Please design the shaft of a direct-drive stepper motor. Distances run rearwards from the mounting face.

- **Output:** 6.35 +0/-0.013 mm, plain, from -21 mm to the front bearing.
- **Bearings:** two 608 (8 × 22 × 7 mm), at 1 to 8 mm and 44.5 to 51.5 mm, pressed on.
- **Rotor cores:** toothed steel, 10.0 mm bore, from 12.3 to 41.8 mm, pressed on from the rear end. Axially magnetised discs with 10.2 mm bores lie between them.
- **Index hub:** 6.0 mm bore with a flat 2.5 mm from the axis, bonded on from 67.5 to 73.5 mm.

Loads are 1.02 N m, 24 N radial at -10.5 mm, 100 N forwards and 8.4 N rearwards, and the speed is up to 3,000 rpm. The rotor runs 0.05 mm from the stator, so the seats must be true to each other. 20,000 a year.

A magnetic shaft would carry the discs' flux from core to core inside the rotor and waste it. Stainless 303 is practically non-magnetic and turns well from bar.

The weakest loaded section is the 6.35 mm end at the front bearing. Bending is 24 N × 11.8 mm / 25.1 mm³ = 11 MPa and torsion 1,020 / 50.3 = 20 MPa, together about 37 MPa, far below yield.

An 11.5 mm collar from 8 to 12.3 mm does two jobs: it passes the 100 N pull to the front bearing, and it stops the first core. The core seat is 10.04 mm, knurled for a 0.04 mm press, and runs on to 44.5 mm, where its end locates the rear bearing.

Both journals are 8.005 mm and ground in one holding with the output end. That takes a centre at each end, so both end faces have a centre hole, 2 mm across at 60°. With one in the tail alone, the output end would have to be gripped in a chuck and couldn't be ground along with the journals. Behind the rear journal the shaft drops to 7.8 mm, so the bearing slides on freely. The tail is 5.85 mm with a flat, leaving room for adhesive.

The model, in CadQuery:

```python
"""Shaft."""

import math
import cadquery as cq

BEARING_W = 7.0
FRONT_BEARING_Y = 1.0
REAR_BEARING_Y = 44.5
ROTOR_Y = 12.3
CORE_BORE, CORE_TIGHT = 10.0, 0.04  # the cores are pressed on a straight knurl
SHAFT_D, SHAFT_OUT, SHAFT_CHAMFER = 6.35, 21.0, 0.4
JOURNAL_D, SHOULDER_D, TAIL_D = 8.005, 11.5, 7.8  # 608 seats, k5
TAIL_Y, STUB_Y, SHAFT_END = 52.0, 67.5, 73.5
STUB_D, STUB_FLAT, STUB_PLAY, CENTRE_D = 6.0, 2.5, 0.15, 2.0


def slope(length, degrees):
    return length * math.tan(math.radians(degrees))


def half_section(*points):
    """A profile of (radius, z) points, to be revolved about z."""
    return cq.Workplane("XZ").polyline(points).close()


def ring_edges(part, z, diameter):
    return part.edges("%CIRCLE").filter(lambda e: abs(e.Center().z - z) < 0.01 and abs(e.radius() - diameter / 2) < 0.01)


def shaft_steps():
    """Diameter and end of each step, from the tip to the tail."""
    return [(SHAFT_D, FRONT_BEARING_Y + 0.3), (JOURNAL_D, FRONT_BEARING_Y + BEARING_W), (SHOULDER_D, ROTOR_Y), (CORE_BORE + CORE_TIGHT, REAR_BEARING_Y),
            (JOURNAL_D, TAIL_Y), (TAIL_D, STUB_Y), (STUB_D - STUB_PLAY, SHAFT_END)]


shaft = cq.Workplane("XY")
start = -SHAFT_OUT
for diameter, end in shaft_steps():
    step = cq.Workplane("XY", origin=(0, 0, start)).circle(diameter / 2).extrude(end - start)
    shaft = step if start == -SHAFT_OUT else shaft.union(step)
    start = end

shaft = ring_edges(shaft, -SHAFT_OUT, SHAFT_D).chamfer(SHAFT_CHAMFER)
for z, diameter in ((FRONT_BEARING_Y + 0.3, JOURNAL_D), (REAR_BEARING_Y, CORE_BORE + CORE_TIGHT), (STUB_Y, TAIL_D), (SHAFT_END, STUB_D - STUB_PLAY)):
    shaft = ring_edges(shaft, z, diameter).chamfer(0.3)

# the flat that keys the index hub, and a centre hole in each end for grinding
shaft = shaft.cut(
    cq.Workplane("XY", origin=(0, STUB_FLAT - STUB_PLAY / 2, STUB_Y))
    .box(STUB_D, 2, SHAFT_END - STUB_Y, centered=(True, False, False))
)
for face, way in ((-SHAFT_OUT, 1), (SHAFT_END, -1)):
    centre = half_section((0, face), (CENTRE_D / 2, face), (0, face + way * slope(CENTRE_D / 2, 60)))
    shaft = shaft.cut(centre.revolve(360, (0, 0, 0), (0, 1, 0)))

result = shaft
```
